Two copies of this part, one turned half round z, make an edge piece of a pyramid puzzle, with z running from the puzzle's middle out through the edge and the seam in the plane y = 0. The edge slides between two corner pieces whose flat faces lie 6.7 mm from the middle, their normals in the seam plane at 54.7° either side of z, and it must hook behind both in a spherical hollow of radius 16.5 mm with 0.5 mm lips, clear of 6.6 mm thick arms on the corner axes, and stay in when a child pulls the pair outward with 30 N. From each flat face a sprung 3 mm ball, standing 0.7 mm out, clicks into the edge at x = ±6.2, z = 20.7 in the seam; a 24.2 mm sticker goes on the outer face, 21.1 mm from the middle. 3.6 million are needed a year.

Making both halves alike lets one multi-cavity mould supply every edge. I mould them in ABS and part them at the seam, so everything draws along y. The sliding faces get 0.5° of draft, and their 0.2 mm gap to the corner pieces widens slightly away from the seam.

The foot spreads 2.9 mm behind each corner piece and runs 0.15 mm clear of the hollow. It is 9.5 mm long in each half, with 0.5 mm rounds to meet the lips. A slot 2.4 mm wide and 5 mm deep cores it out against sinking.

The ball seats are 30° cones centred on the seam, so each half has half of each and neither is an undercut. One square pin, 2.6 mm over its corners, and one 2.4 mm round socket sit 3.3 mm either side of the middle, so that each half's pin meets the other's socket. The walls are 1.5 mm.

The model, in FreeCAD:

```python
"""Edge half."""

import FreeCAD as App
import Part
from FreeCAD import Vector
from math import acos, cos, degrees, radians, sin, sqrt, tan

EDGE = 100
INRADIUS = EDGE / sqrt(24)
AXIS_ANGLE = degrees(acos(-1 / 3))
FACE = INRADIUS + 0.7  # the faces stand out, so that the round ridges leave the stickers room
LAYER_CUT = INRADIUS / 3
GAP = 0.2  # across a cut
LAYER_FLOOR = LAYER_CUT + GAP / 2
RIDGE, ROUND = 2, 1.2  # radii of the six ridges, and of the edges along the cuts
WALL, INNER_R, DRAFT, SHUT_OFF = 1.5, 0.6, 0.5, 3
GRIP, GRIP_L, LEAD_IN = 0.2, 3, 0.3  # a square pin's interference over its corners, its gripping length and chamfer
RUNNING = 0.3  # play of bush, screw, balls and feet, on the diameter
PIN_D, POST_D, SOCKET_D = 2.4, 3, 4.8
EDGE_PIN_X, EDGE_PIN_Z, EDGE_SOCKET_DEPTH = 3.3, 26, 4.5
TRACK_R, FOOT_R = 16.5, 0.5  # the sphere in which the feet run, and the round on its lip and on the feet
FOOT_DEPTH, FOOT_Z, FOOT_L, FOOT_SLOT_W, FOOT_SLOT_L = 3, 11.3, 19, 2.4, 10
BALL_D = 3
LAYER_ORBIT = 20.5
SINK = 0.5
SEAT_SLOPE = 30
SEAT_DEPTH = 0.6
TILT, LEAN = radians(AXIS_ANGLE / 2), radians(DRAFT)
X, Y, Z = Vector(1, 0, 0), Vector(0, 1, 0), Vector(0, 0, 1)
EDGE_OUTSIDES = [Vector(0, s * sin(TILT), cos(TILT)) for s in (1, -1)]
EDGE_FLANKS = [Vector(-s * cos(LEAN) * sin(TILT), sin(LEAN), -cos(LEAN) * cos(TILT)) for s in (1, -1)]
FOOT_FLOOR = Vector(0, sin(LEAN), -cos(LEAN))
EDGE_PIN, EDGE_SOCKET = [Vector(s * EDGE_PIN_X, 0, EDGE_PIN_Z) for s in (1, -1)]


def facets(*cuts):
    """A block cut to flat faces. Each cut: outward normals, and their distance from the middle."""
    block = Part.makeBox(2 * EDGE, 2 * EDGE, 2 * EDGE, Vector(-EDGE, -EDGE, -EDGE))
    for normals, distance in cuts:
        for normal in normals:
            block = block.cut(Part.makeCylinder(2 * EDGE, 2 * EDGE, normal * distance, normal))
    return block


def post(origin, axis, d, length, draft=DRAFT):
    """A drafted post, d across at its start; a negative draft makes it thicker toward its end."""
    end_r = d / 2 - length * tan(radians(draft))
    return Part.makeCone(d / 2, end_r, length, origin, axis)


def socket(depth):
    """Straight where the pin grips, and drafted beyond."""
    grip = Part.makeCylinder(PIN_D / 2, GRIP_L, EDGE_SOCKET, Y)
    return grip.fuse(post(EDGE_SOCKET + Y * GRIP_L, Y, PIN_D, depth - GRIP_L))


def pin():
    """Square, so that only its corners bite into the round socket, like a knurl, and the socket doesn't split."""
    r = (PIN_D + GRIP) / 2
    corners = [EDGE_PIN + v * r for v in (X, Z, -X, -Z, X)]
    square = Part.Face(Part.makePolygon(corners))
    bar = square.extrude(Vector(0, -GRIP_L - LEAD_IN, 0))
    tip = min(bar.Faces, key=lambda f: f.CenterOfMass.y)
    return bar.makeChamfer(LEAD_IN, tip.Edges)


def seat(angle):
    """The cone into which a ball clicks."""
    slope = radians(angle)
    mouth = (BALL_D / 2 / cos(slope) - BALL_D / 2 + SINK) / tan(slope)
    cone = post(Vector(-LAYER_ORBIT, 0, LAYER_FLOOR), Z, 2 * mouth, SEAT_DEPTH, draft=90 - angle)
    return cone.rotated(Vector(), Y, AXIS_ANGLE / 2)


def edge_cell(inset, ridge, rim):
    cell = facets((EDGE_OUTSIDES, FACE - inset), (EDGE_FLANKS, -LAYER_FLOOR - inset))
    top = max(cell.Edges, key=lambda e: e.CenterOfMass.z)
    cell = cell.makeFillet(ridge, [top])
    # all around the flanks
    rims = [e for e in cell.Edges if abs(e.tangentAt(e.FirstParameter).x) < 0.999]
    return cell.makeFillet(rim, rims)


def edge_outside():
    """Half an edge with its foot, before it is cored out."""
    foot = facets((EDGE_FLANKS, FOOT_DEPTH - LAYER_CUT), ([FOOT_FLOOR], -FOOT_Z), ([Y], FOOT_L / 2))
    # turned to keep the sphere's poles and seam clear of the foot
    foot = foot.common(Part.makeSphere(TRACK_R - RUNNING / 2).rotated(Vector(), Y, 90))
    foot = foot.makeFillet(FOOT_R, foot.Edges)
    half_space = Part.makeBox(2 * EDGE, 2 * EDGE, 2 * EDGE, Vector(-EDGE, 0, -EDGE))
    return foot.fuse(edge_cell(0, RIDGE, ROUND)).common(half_space)


def slot_outline(height):
    """The rounded rectangle of the foot's slot, narrowed by the draft at this height."""
    x, y = FOOT_SLOT_W / 2 - INNER_R, FOOT_DEPTH - INNER_R
    r = INNER_R - height * tan(radians(SHUT_OFF))
    corners = [(x, y, 0), (-x, y, 90), (-x, -y, 180), (x, -y, 270)]
    arcs = [Part.makeCircle(r, Vector(cx, cy, height), Z, a, a + 90) for cx, cy, a in corners]
    edges = []
    for arc, following in zip(arcs, arcs[1:] + arcs[:1]):
        start = arc.valueAt(arc.LastParameter)
        end = following.valueAt(following.FirstParameter)
        edges += [arc, Part.makeLine(start, end)]
    return Part.Wire(edges)


# cores out the foot
foot_slot = Part.makeLoft([slot_outline(0), slot_outline(FOOT_SLOT_L / 2)], True, True)
foot_slot = foot_slot.rotated(Vector(), X, -90).translated(Vector(0, 0, FOOT_Z + WALL + FOOT_DEPTH))
hollow = edge_cell(WALL, INNER_R, INNER_R / 2).fuse(foot_slot)

pin_post = post(EDGE_PIN, Y, POST_D, INRADIUS, draft=-DRAFT).common(hollow)
socket_post = post(EDGE_SOCKET, Y, SOCKET_D, INRADIUS, draft=-DRAFT).common(hollow)

half = edge_outside().cut(hollow)
half = half.fuse(pin_post).fuse(socket_post).fuse(pin())
half = half.cut(socket(EDGE_SOCKET_DEPTH))
for a in (0, 180):
    half = half.cut(seat(SEAT_SLOPE).rotated(Vector(), Z, a))

result = half.removeSplitter()
Part.show(result)
```
